In each joint of a folding rule, this part sits on the end of the lower slat and, with a socket plate above it, holds the two slats in line against 1 N m, folded or straight, yet lets a hand turn them apart. The slat end is beech, 3 mm thick and 15.4 mm wide, with 0.5 mm broken top edges and 0.9 mm × 45° bevels below, and nothing may stand out past the rule's 16 mm width; the socket, centred on the 3 mm pivot, has a 32 × 9 mm floor with 1.5 mm corners, 0.6 mm deep with 45° walls, and its surrounding flat lies 0.4 mm above the wood when the joint is caught. From a pocket in the wood (a 32 × 6 mm slot with a 9.7 mm circle) a leaf spring 31.5 mm long pushes upward with 54 N, plus 57 N for each millimetre that the joint lifts, 0.7 mm at most; 1.8 million are needed a year, to last 15,000 openings in dust.

At 1.8 million a year a progressive die is the obvious tool, and 0.3 mm cold-rolled strip as strong as S355 fits under the socket's flat with 0.1 mm to spare. The plate is case-hardened for the sliding, brass-plated and oiled.

The boss is 0.6 mm high with 45° walls, and 0.1 mm a side larger than the socket. It therefore seats on its slopes without play and lifts 0.5 mm to get out. Its straight flanks end 14.5 mm from the pivot, so with friction 0.15 it holds 54 N × 1.35 × 14.5 mm = 1.06 N m when new. Once the slopes have worn by their 0.1 mm, the joint sits that much lower and the spring gives only 48.3 N: 48.3 N × 1.35 × 14.5 mm = 0.95 N m, which misses the 1 N m. The spring must therefore be bowed 0.05 mm more, to push with 57 N in a new catch; worn, it then still holds 51.3 N × 1.35 × 14.5 mm = 1.00 N m. The riding edges are rounded to 0.5 mm. The hollow back gives the spring's tips their seat.

Two flanges wrap the slat and finish flush at 16 mm. Their lips stay soft and are crimped over the bevels, which holds the plate down without screws. Four lanced claws reach 1.25 mm into the wood, outside the spring's pocket, and stop the plate from creeping along the slat. The pivot hole is 3.2 mm.

The part in CadQuery (millimetres):

```python
"""Boss plate. The boss stands away from the wood; the spring lies in its hollow back."""

import math

import cadquery as cq

WIDTH = 16
THICK = 3
BEVEL = 0.9  # 45 degree chamfer under the plates' lips
PIVOT_HOLE_D = 3.2  # in wood, plates and spring
SHEET = 0.3  # thickness of the strip
PLATE_BEND_R = 0.5  # the wood's edge is broken by as much
CORNER_R = 0.4  # of punched outlines
PLATE_L = 35
LIP, LIP_R = 0.9, 0.9  # the edge of a flange, which is crimped over the bevel
SOCKET_L, SOCKET_W, SOCKET_R = 32, 9, 1.5  # flat floor; walls at 45 degrees
EMBOSS_H, EMBOSS_R = 0.6, 0.5  # of boss and socket; the edges that ride on each other are rounded
NEST = 0.1  # the boss is so much larger a side: it seats on its slopes, without play, until they have worn so far
CLAW_X, CLAW_Y = 5, 6.2  # lanced tabs that bite into the wood
CLAW_L, CLAW_W = 1.4, 1
GRIP_W = WIDTH - 2 * SHEET  # of the wood between a plate's flanges
WEB_W = GRIP_W - 2 * PLATE_BEND_R  # flat part of a plate


def socket_outline(margin):
    """Length, width and corner radius of the socket's floor, grown by a margin all round."""
    return SOCKET_L + 2 * margin, SOCKET_W + 2 * margin, SOCKET_R + margin


# Half of the crimped section, from the middle of the web round the lip and back
diagonal = math.sqrt(0.5)
knee_y, knee_z = GRIP_W / 2, BEVEL - THICK
setback = LIP_R * math.tan(math.radians(22.5))  # from the knee to the ends of its arc
bend_y, bend_z = knee_y - setback * diagonal, knee_z - setback * diagonal
lip_y, lip_z = knee_y - LIP * diagonal, knee_z - LIP * diagonal
step = SHEET * diagonal

channel = (
    cq.Workplane("YZ")
    .moveTo(0, 0)
    .lineTo(WEB_W / 2, 0)
    .tangentArcPoint((knee_y, -PLATE_BEND_R), relative=False)
    .lineTo(knee_y, knee_z + setback)
    .tangentArcPoint((bend_y, bend_z), relative=False)
    .lineTo(lip_y, lip_z)
    .lineTo(lip_y + step, lip_z - step)
    .lineTo(bend_y + step, bend_z - step)
    .tangentArcPoint((knee_y + SHEET, knee_z + setback), relative=False)
    .lineTo(knee_y + SHEET, -PLATE_BEND_R)
    .tangentArcPoint((WEB_W / 2, SHEET), relative=False)
    .lineTo(0, SHEET)
    .mirrorY()
    .extrude(PLATE_L / 2, both=True)
)
# Corners of the lips: the only edges as short as the sheet is thick
channel = channel.edges().filter(lambda e: e.Length() < 1.1 * SHEET).fillet(CORNER_R)

# Boss, with its hollow back
length, width, radius = socket_outline(EMBOSS_H + NEST)
outline = cq.Sketch().rect(length, width).vertices().fillet(radius)
hollow = cq.Workplane("XY").placeSketch(outline).extrude(EMBOSS_H, taper=45)
channel = channel.union(hollow.translate((0, 0, SHEET))).cut(hollow)
channel = channel.faces(">Z").edges().fillet(EMBOSS_R)

# Claws, bent down out of their slots
slots = (
    cq.Workplane("XY")
    .rarray(2 * CLAW_X + CLAW_L, 2 * CLAW_Y, 2, 2)
    .rect(CLAW_L, CLAW_W)
    .extrude(SHEET)
)
claws = (
    cq.Workplane("XY", origin=(0, 0, SHEET / 2))
    .rarray(2 * CLAW_X, 2 * CLAW_Y, 2, 2)
    .rect(SHEET, CLAW_W)
    .extrude(-CLAW_L)
)
channel = channel.cut(slots).union(claws)

result = channel.faces(">Z").workplane(origin=(0, 0, 0)).hole(PIVOT_HOLE_D)
```
